Twelve M10 cap screws clamp a robot's aluminium upper arm to its shoulder reducer. They stand on a 90 mm circle, the first at 15°, each tightened to about 40 kN, and pass through 11 mm holes in a cast aluminium floor. Their heads are 16 across. Left bare, they would sink in and the joint would work loose.

Please design what goes under the heads, to keep the mean pressure on the aluminium below 120 MPa. The floor is milled flat to 120 mm across. A grease plug in the middle must stay reachable with a hex key. The joint reverses all day, with peaks of 1,029 N m. One per arm, 300 arms a year.

A bare head bears on π/4 × (16² − 11²) = 106 mm², which is 377 MPa. Even the widest loose washers that fit side by side, 23 mm across, would leave 40,000 / 320 = 125 MPa. One ring covers all the screws and drops in as a single piece.

It is 110 mm outside and 70 inside, with twelve 11 mm holes. Its net face is 4,515 mm², or 376 per screw: 40,000 / 376 = 106 MPa. At 4 mm thick the load spreads at 45° from 16 to 24 mm, about the 23 mm between neighbouring screws, so nearly the whole face works.

C45 takes the pressure under the heads. The ring is flat, so it is laser-cut, tumbled to take off the burr, and blackened. The 70 mm opening leaves the grease plug free.

CAD program (CadQuery, mm):

```python
"""Shoulder pressure ring."""

import cadquery as cq

CLEARANCE = {3: 3.4, 4: 4.5, 5: 5.5, 6: 6.6, 8: 9, 10: 11, 16: 18}
# output screws of each reducer: circle, count, size, start
OUTPUT_SCREWS = {
    1: (104, 12, 10, 15),
    2: (90, 12, 10, 15),
    3: (72, 10, 8, 18),
}
PRESSURE_RING_WIDTH, PRESSURE_RING_THICK = {2: 20, 3: 18}, 4
axis = 2

circle, count, size, start = OUTPUT_SCREWS[axis]
width = PRESSURE_RING_WIDTH[axis]
plate = (
    cq.Workplane("XY")
    .circle((circle + width) / 2)
    .circle((circle - width) / 2)
    .polarArray(circle / 2, start, 360, count)
    .circle(CLEARANCE[size] / 2)
    .extrude(PRESSURE_RING_THICK)
)

result = plate
```
